One pole of a drone's 52 V supply runs through this conductor, which joins two battery sockets and feeds eight motor leads: 300 A in all in loaded hover, and up to 400 A from each battery for moments. Seen in plan from the aircraft's centre, the sockets' M6 poles are at x = 17, y = ±57 mm, four leads with M5 lugs 9.5 mm wide leave outwards at each end near y = ±86 mm, and one more M5 lug feeds the electronics at y = 0. The other pole's bar lies beyond x = -6 mm and a metal beam begins at x = 56 mm, the closed bay can be damp, and 240 are needed a year.

The bar has to carry current with little heat and give nine lugs a firm seat. I cut it by laser from 5 mm copper and tin it against damp.

It is a flat C. The spine is 22 mm wide and 188 mm long, and a 16 mm wide arm at each end reaches out to x = 51 mm. The four lugs of an end sit side by side on it at 11 mm pitch, 1.5 mm apart.

The hardest-worked section is at a socket pole, where the 6.6 mm hole leaves 77 mm². One battery's 150 A in hover makes 1.9 A/mm² there, and 400 A makes 5.2 for moments.

At 5 mm the copper is thick enough for M5 threads, so the lugs need no nuts in a narrow bay. The spine starts at x = 6 mm, which keeps 12 mm of air to the other pole, and the arms stop 5 mm from the beam.

The part in build123d (millimetres):

```python
"""Busbar."""

from functools import cache
from build123d import *

CLEAR = {2.5: 2.9, 3: 3.4, 4: 4.5, 5: 5.5, 6: 6.6}
PACK_Y = 57
SOCKET_POLE_X = 17
BUS_T = 5
BUS_W = 22
BUS_END_W = 16
LUG_Y = 86
LUG_X = (12, 23, 34, 45)


def both_sides(points):
    return [(x, side * y) for x, y in points for side in (1, -1)]


def outline(points, radius=0, only=None):
    """A polygon; its corners, or only the listed ones, are rounded."""
    face = Face(Wire.make_polygon(points))
    corners = [v for v in face.vertices() if only is None or any((Vector(v) - Vector(p)).length < 0.01 for p in only)]
    face = face.fillet_2d(radius, corners) if radius else face
    return -face if face.normal_at().Z < 0 else face


def mirrored(half):
    return half + [(x, -y) for x, y in half[::-1]]


BUS_LUG_HOLES = both_sides([(x, LUG_Y) for x in LUG_X]) + [(SOCKET_POLE_X, 0)]


@cache
def make_busbar():
    inner, outer, tip, end = SOCKET_POLE_X - BUS_W / 2, SOCKET_POLE_X + BUS_W / 2, LUG_X[-1] + 6, LUG_Y + BUS_END_W / 2
    with BuildPart() as bar:
        with BuildSketch():
            add(outline(mirrored([(inner, end), (tip, end), (tip, end - BUS_END_W), (outer, end - BUS_END_W)]), 3))
            for diameter, spots in ((5, BUS_LUG_HOLES), (CLEAR[6], both_sides([(SOCKET_POLE_X, PACK_Y)]))):
                with Locations(*spots):
                    Circle(diameter / 2, mode=Mode.SUBTRACT)
        extrude(amount=BUS_T)
    return bar.part


result = make_busbar()
```
